The holder for a dolly's radio transmitter needs a bottom. Its sides are a bent steel strip, 3 mm thick and 16 mm high, that forms a U against an upright steel wall; the space inside is 234 × 89 mm, and the strip's bends have a 4.5 mm inside radius. The transmitter weighs 1.7 kg, has a foot of 210 × 80 mm, and is dropped in by hand many times a shift. At least 12 mm of the strip must remain above the bottom to keep the foot in place. The holder is welded, painted and used indoors. Build quantity is ten a year.

A flat plate that fills the U closes the holder and stiffens the thin strip round it. I make it 234 × 89 mm, so its edges meet the strip on three sides and the wall on the fourth and can be welded there.

The transmitter's 17 N would let the plate be thinner, but at 3 mm it matches the strip, which makes welding easier and stands up to careless drops. Set level with the strip's lower edge, it leaves 13 mm of lip above.

The corners are rounded 8 mm. Square ones would foul the 4.5 mm bends and hold the plate off the strip. All four are alike, so it fits either way round. It is laser-cut from S235 sheet and needs no bending.

The model, in CadQuery:

```python
"""Holder floor."""

import cadquery as cq

HOLDER_W = 240
HOLDER_D = 92
HOLDER_T = 3

result = (
    cq.Workplane("XY")
    .rect(HOLDER_D - HOLDER_T, HOLDER_W - 2 * HOLDER_T)
    .extrude(HOLDER_T)
    .edges("|Z")
    .fillet(8)
)
```
